Background: the link pivots on a robot arm run on tapered roller bearings in dusty air. A cover closes each pivot, and on four of the five it also holds the outer bearing ring in place.

What it meets, from the machined face it lies on:
- A 55 mm bore; the bearing ring lies 4 mm inside, and a shim of about 0.5 mm sets the preload.
- A pin end and its nut, 38 mm across, stand up to 8 mm out of the face and turn against the cover.
- Four M5 threads, 12 mm deep, on a 70 mm circle.
- The face is about 84 mm across.
- Axial force from the bearing: about 1 kN.
- At the fifth pivot it only covers a nut.
- Nothing should stand proud to catch cables.
- 750 a year.

With 1 kN shared by four screws the load is small, so the cap is light 6061-T6, turned from bar and painted.

A spigot 3.5 mm high reaches into the bore and presses the bearing ring through the shim: 3.5 plus 0.5 makes the 4 mm. It is 0.06 mm under the bore, so it centres the cap and still slides in.

The hollow is 48 mm across and 9.5 mm deep from the face. That clears the nut by 5 mm all round and the pin's end by 1.5 mm. At 12 mm thick, the cap keeps a 2.5 mm end wall.

Outside it measures 82 mm, just inside the eye's edge. The four M5 heads sink 5 mm and lie flush. One shape serves all five places, as the spigot does no harm where there is no bearing.

CAD program (build123d, mm):

```python
"""Pivot cap."""

import math
from build123d import *

CLEAR = {3: 3.4, 4: 4.5, 5: 5.5, 6: 6.6, 8: 9, 10: 11, 12: 13.5, 16: 17.5}
SINK = {5: 9.5, 6: 11, 8: 14, 10: 17.5, 12: 20}  # counterbores
LEAD_IN = 0.8
SLIP = 0.03
LINK_BEARING = (30, 55, 17)
CAP_D = 82
CAP_T = 12
CAP_PCD = 70
CAP_SPIGOT_L = 3.5


def sin(a):
    return math.sin(math.radians(a))


def cos(a):
    return math.cos(math.radians(a))


def circle_of(pcd, angles, at=(0, 0)):
    """Places on a screw circle; a number gives so many, evenly spaced and astride the axes."""
    angles = [(k + 0.5) * 360 / angles for k in range(angles)] if isinstance(angles, int) else angles
    return [(at[0] + pcd / 2 * cos(a), at[1] + pcd / 2 * sin(a)) for a in angles]


def rounded(points):
    """A face from corners (x, y) or (x, y, radius)."""
    edges, ends = [], []
    for k, corner in enumerate(points):
        at, r = Vector(*corner[:2]), corner[2] if len(corner) > 2 else 0
        back, on = ((Vector(*points[j][:2]) - at).normalized() for j in (k - 1, (k + 1) % len(points)))
        half = back.get_angle(on) / 2
        ends.append((at + back * r * cos(half) / sin(half), at + on * r * cos(half) / sin(half)))
        edges.append(Edge.make_three_point_arc(ends[k][0], at + (back + on).normalized() * (r / sin(half) - r), ends[k][1]) if r else None)
    path = []
    for k, arc in enumerate(edges):
        path += [arc] * bool(arc) + [Edge.make_line(ends[k][1], ends[(k + 1) % len(ends)][0])]
    face = Face(Wire(path))
    return face if face.normal_at().Z > 0 else -face


def rod(d, start, end, at=(0, 0), plane=Plane.XY):
    return Solid.make_cylinder(d / 2, abs(end - start), plane.shift_origin(plane.from_local_coords((*at, 0))).offset(min(start, end)))


def spun(profile, at=(0, 0), plane=Plane.XY):
    """A body of revolution from corners (r, z) or (r, z, radius)."""
    return Solid.revolve(Plane.XZ * rounded(profile), 360, Axis.Z).moved(plane.location * Pos(*at))


def sunk(size, places, face, way, depth, through, plane=Plane.XY):
    """Clearance holes with counterbores."""
    profile = [(0, -1), (SINK[size] / 2, -1), (SINK[size] / 2, depth), (CLEAR[size] / 2, depth), (CLEAR[size] / 2, through + 1), (0, through + 1)]
    return [spun([(x, face + way * z) for x, z in profile], at, plane) for at in places]


SUB = Mode.SUBTRACT


def turned(outside, inside=None):
    with BuildPart() as piece:
        with BuildSketch(Plane.XZ):
            add(rounded([*outside, *(inside[::-1] if inside else [(0, outside[-1][1]), (0, outside[0][1])])]))
        revolve(axis=Axis.Z)
    return piece.part


def step_up(d, start, end, lead=LEAD_IN):
    """A diameter from start to end, with a lead-in at its end."""
    return [(d / 2, start), (d / 2, end - lead), (d / 2 - lead, end)]


def flange_of(d, start, end):
    return [(d / 2 - LEAD_IN, start), (d / 2, start + LEAD_IN), (d / 2, end)]


def cap_outside(d, bearing, thickness):
    """The cap lies on the machined face at z = 0, with z into the bore; its spigot presses the bearing's outer ring through a shim, but at the fifth pivot the cap only covers."""
    return [*flange_of(d, -thickness, 0), *step_up(bearing[1] - 2 * SLIP, 0, CAP_SPIGOT_L)]


CAP_ROOM_D, CAP_ROOM, CAP_SINK = LINK_BEARING[1] - 7, 9.5, 5
PIVOT_CAP = cap_outside(CAP_D, LINK_BEARING, CAP_T)
outside = PIVOT_CAP
room_d = CAP_ROOM_D
room = CAP_ROOM
screws = circle_of(CAP_PCD, 4)

with BuildPart() as lid:
    add(turned(outside))
    add(rod(room_d, -room, CAP_SPIGOT_L), mode=SUB)
    add(sunk(5, screws, outside[0][1], 1, CAP_SINK, -outside[0][1]), mode=SUB)

result = lid.part
```
